A robot's soft front bumper hides a tape switch, and the switch needs a firm backing. Please design that backing. Radii are from the robot's axis, angles from its front, heights from the floor.

- It lies on a 3 mm plastic skirt with a 250 mm outside radius. The skirt has 3.4 mm holes at ±19 and ±83 degrees and an 8 mm hole at 0, all 40 mm high. Fixing is from inside the skirt.
- The tape switch, 12 mm high and 4 thick, covers ±81 degrees. Its lead leaves at 0.
- The hollow bumper leaves room from 29.8 to 49.5 mm high at radius 253, and ends at ±87 degrees.
- Steel stays stand behind the skirt at ±10 and ±48 degrees.

Stalled wheels at peak torque can press it against an obstacle with 290 N, anywhere between or beyond the stays. Floors are mopped. 200 a year.

The tape only switches reliably if its backing does not give, so this is a steel strip, not plastic: S500MC, 3 mm thick and 18 mm high. It is laser-cut flat, rolled to a 250 mm inside radius, tapped and zinc plated against mop water. This steel springs back more than a soft one, so the rolls are set tighter.

It spans ±86 degrees, past both ends of the tape, and stands from 31 to 49 mm high, inside the bumper. Four M3 threads take screws from within the skirt. An 8 mm hole passes the lead.

Between stays at 10 and 48 degrees the span is 166 mm. The stays only stand behind the strip, so it is taken as straight and free to turn at both: 290 × 166/4 = 12,035 N·mm on 18 × 3²/6 = 27 mm³ gives 446 MPa. At the lead's hole, midway along the 87 mm between the inner stays, 290 × 87/4 on 10 × 3²/6 = 15 mm³ gives 421 MPa. Soft DC01 can yield near 140 and S355 at 355, and would bend for good; S500MC yields at 500. A press test has to prove it.

The stays at ±48 degrees can't hold the strip's ends: a push at 86 degrees has a 155 mm arm to the stay at 48, and 290 × 155/27 gives 1,660 MPa, which neither the curve of a free end nor a plastic skirt can make up. The stays' designer is therefore asked for a further steel stay at ±80 degrees. It is screwed to the floor plate ahead of each wheel, once the wheel is on, and reaches back between wheel and skirt. Its nose is 10 mm wide, stands from 31 to 49 mm high and ends 0.5 mm behind the skirt; beside the wheel it is at most 10 mm deep, which leaves the tyre 4 mm. The last 26 mm of the strip then see 290 × 26/27 = 280 MPa. The ends depend on these two stays, and the press test must cover them too.

CAD program (CadQuery, mm):

```python
"""Bumper carrier, of S500MC steel."""

from math import cos, radians, sin
import cadquery as cq


def polar(r, angle):
    return r * cos(radians(angle)), r * sin(radians(angle))


BASE_R = 250
BUMPER_Z = 40
CARRIER_ANGLE, CARRIER_H, CARRIER_T, CARRIER_SCREWS, TAPE_HOLE = 86, 18, 3, (-83, -19, 19, 83), 8


def radial(angle, z=0, r=0):
    """A plane that faces outward at that angle from the front: x across, y up."""
    return cq.Plane(origin=(*polar(r, angle), z), xDir=(*polar(1, angle + 90), 0), normal=(*polar(1, angle), 0))


def bore(d, angle):
    return cq.Workplane(radial(angle, BUMPER_Z, BASE_R - 1)).circle(d / 2).extrude(6)


outer_r = BASE_R + CARRIER_T
result = (
    cq.Workplane("XY", origin=(0, 0, BUMPER_Z - CARRIER_H / 2))
    .moveTo(*polar(BASE_R, -CARRIER_ANGLE))
    .lineTo(*polar(outer_r, -CARRIER_ANGLE))
    .threePointArc((outer_r, 0), polar(outer_r, CARRIER_ANGLE))
    .lineTo(*polar(BASE_R, CARRIER_ANGLE))
    .threePointArc((BASE_R, 0), polar(BASE_R, -CARRIER_ANGLE))
    .close()
    .extrude(CARRIER_H)
)
for angle in CARRIER_SCREWS:
    result = result.cut(bore(3, angle))
result = result.cut(bore(TAPE_HOLE, 0))
```
